At each end of a test lane, a bracket hangs each rail on its rack upright. That is 800 a year.

Dimensions run from the lane's middle and up from the upright hooks' base line. The rail is folded from 3 mm steel: inner lip at 413, from 18 up to the running face at 67; guide wall at 481; pallet face at 235, out to 542. Its cut end must be held all round. The upright's two hooks need 18 mm square windows at 702, 40 and 115 up, and its locking pins 8 mm holes at 20, 62 and 95; its middle is at 725. A 6 mm end stop bolts on behind with M10 bolts at 465/38, 522/38 and 522/160. A buffer takes two M5 screws at 433 and 457, 101 up. A loaded shuttle puts 5 kN on the bracket, at 445. It stands indoors.

All the interfaces lie in one plane across the rail, so a flat plate will do, with no bends: 6 mm S235, laser-cut, welded to the rail's end and painted.

Behind the rail the plate backs the folded section from lip to lip, and the weld runs along all of it. Without that, the thin section could spread under the wheels. The plate's inner top corner has a 66 mm bevel.

Toward the upright it narrows to an arm. At 660 mm out this is 131 mm high, and the load's lever is 215 mm: 5 kN x 215 mm / 17,160 mm³ = 63 MPa. At the upright it deepens to 152 mm, with two 18 mm square windows for the hooks and three 8 mm pin holes; the stress across them is about 80 MPa.

The end stop's holes are 11 mm clearance holes. The buffer's two are tapped M5, so it is changed from inside the lane.

The model, in CadQuery:

```python
"""Rail bracket. Between the rail's end and the end stop it backs the rail's whole section, and is welded along all of it."""

import cadquery as cq

WIDTH = 957
RUN_Z = 67  # the rails' running faces
CLEAR = {3: 3.4, 4: 4.5, 5: 5.5, 6: 6.6, 8: 9, 10: 11, 12: 13.5, 16: 17.5}  # clearance holes, ISO 273
ROLLER_PLAY = 2.5
RAIL_X = (413, WIDTH / 2 + ROLLER_PLAY, 542)
RAIL_Z = (18, RUN_Z + 168)
END_STOP, END_STOP_CORNER, LANE_PLATE_T = ((420, 545), (15, RAIL_Z[1])), 66, 6
END_STOP_BOLTS = ((465, 38), (522, 38), (522, 160))
BRACKET_X, BRACKET_Z = (424, 660, 725), (21, 152, 212)  # the rail's bracket is flat, and ends at the upright's middle and over its upper hook
HOOK_X, HOOKS_Z, HOOK_WINDOW, HOOK_PINS_Z, HOOK_PIN_D = 702, (40, 115), 18, (20, 62, 95), 8  # for the upright's hooks and its locking pin
BUFFER_AT = (445, 81)
BUFFER_SCREW_PITCH = 24
BUFFER_EAR = 20
BUFFER_SCREWS = [(BUFFER_AT[0] + side * BUFFER_SCREW_PITCH / 2, BUFFER_AT[1] + BUFFER_EAR) for side in (-1, 1)]


def hook_windows():
    """Where a plate hangs on its upright."""
    return (
        cq.Workplane("XZ")
        .pushPoints([(HOOK_X, z) for z in HOOKS_Z])
        .rect(HOOK_WINDOW, HOOK_WINDOW)
        .extrude(LANE_PLATE_T, both=True)
        .edges("|Y")
        .fillet(1)
    )


(inner, outer, upright), (low, heel, top), ((_, stop), (foot, face)) = BRACKET_X, BRACKET_Z, END_STOP
toe = [(inner, RUN_Z), (RAIL_X[0], RUN_Z), (RAIL_X[0], foot)]  # out to the rail's lip
bracket = (
    cq.Workplane("XZ")
    .polyline([*toe, (stop, foot), (stop, low), (outer, low), (outer, 0), (upright, 0), (upright, heel), (outer, heel), (stop + 25, top),
               (stop, top), (stop, face), (inner + END_STOP_CORNER, face), (inner, face - END_STOP_CORNER)])
    .close()
    .pushPoints(END_STOP_BOLTS)
    .circle(CLEAR[10] / 2)
    .pushPoints(BUFFER_SCREWS)
    .circle(5 / 2)
    .pushPoints([(HOOK_X, z) for z in HOOK_PINS_Z])
    .circle(HOOK_PIN_D / 2)
    .extrude(LANE_PLATE_T / 2, both=True)
    .cut(hook_windows())
)

result = bracket
```
